This part is the floor of the machine between two chassis tubes, and carries the battery and the oil cooler.

The tubes are 50 mm square, run fore and aft, and their inner faces are 470 mm apart. Both units stand level with the tubes' undersides. The origin is midway between the tubes, at the battery's middle fore and aft; x runs rearward and y to the right.
- Battery: 10 kg, 196 × 128 mm, centred at (0, 171). Its strap takes M8 bolts at x = ±124.
- Cooler: 3.8 kg, 200 × 190 mm, centred at (-10, -4), with four M8 tapped holes 172 × 162 mm apart in its base. Its fan blows straight down.
- Cable clip: one M5 screw at (114, 70).

Design for 3 g. Keep at least 80 mm off the ground; the tubes' undersides are at 135 mm. One per machine, 200 a year.

Everything stands at one level, so a flat plate does it: 4 mm S235, laser-cut with all its holes and welded under the two tubes. At 550 mm wide it laps each tube by 40 mm and leaves 10 mm of tube showing for the fillet weld. Its underside is 131 mm above the ground.

The cooler needs an outlet, so the plate has a window of 170 × 160 mm. The corners have a radius of 40 mm, because the cooler's bolts sit just outside them. That leaves 13.5 mm of metal between window and bolt hole.

The window also makes the weakest section: 290 - 170 = 120 mm of width, or 320 mm³. The plate hangs from its two welds, 550 mm apart. With both units at 3 g the moment there is about 30 N m, and the plate's own 4.2 kg adds 7 N m, so the stress is about 115 MPa, half the yield stress of S235. The length of 290 mm leaves 21 mm from the strap bolts' centres to the edge.

The part in CadQuery (millimetres):

```python
"""Battery plate."""

import cadquery as cq

POST = (50, 50, 3)
CLEAR = {3: 3.4, 5: 5.5, 6: 6.6, 8: 9, 10: 11, 12: 13.5, 16: 16.5}
BEARER_Y = 260
FLOOR_W = 550
COOLER_X = 118
COOLER_Y = -4
COOLER = (200, 190, 85)
COOLER_HOLES = [(x, y) for x in (-86, 86) for y in (-81, 81)]
BATTERY_X = 128
BATTERY = (196, 128, 200)
BATTERY_Y = BEARER_Y - (POST[0] + BATTERY[1]) / 2  # against the bearer
BATTERY_PLATE_L = 290
BATTERY_PLATE_T = 4
STRAP_FOOT = 38
STRAP_BOLT_X = BATTERY[0] / 2 + STRAP_FOOT - 12
P_CLIP_HX = 13.0  # from the bundle's axis to the screw
GUTTER_X = 255
P_CLIP_Y = 70
BOTH = (-1, 1)

# the cooler's air leaves here
window = (
    cq.Workplane("XY")
    .box(COOLER[0] - 30, COOLER[1] - 30, BATTERY_PLATE_T, centered=(True, True, False))
    .edges("|Z")
    .fillet(40)
    .translate((COOLER_X - BATTERY_X, COOLER_Y, 0))
)

plate = (
    cq.Workplane("XY")
    .box(BATTERY_PLATE_L, FLOOR_W, BATTERY_PLATE_T, centered=(True, True, False))
    .edges("|Z")
    .fillet(8)
    .cut(window)
    .faces(">Z")
    .workplane(origin=(0, 0, 0))
    .pushPoints([(COOLER_X - BATTERY_X + x, COOLER_Y + y) for x, y in COOLER_HOLES])
    .hole(CLEAR[8])
    .faces(">Z")
    .workplane(origin=(0, 0, 0))
    .pushPoints([(side * STRAP_BOLT_X, BATTERY_Y) for side in BOTH])
    .hole(CLEAR[8])
    .faces(">Z")
    .workplane(origin=(0, 0, 0))
    .pushPoints([(GUTTER_X - BATTERY_X - P_CLIP_HX, P_CLIP_Y)])
    .hole(CLEAR[5])
)

result = plate
```
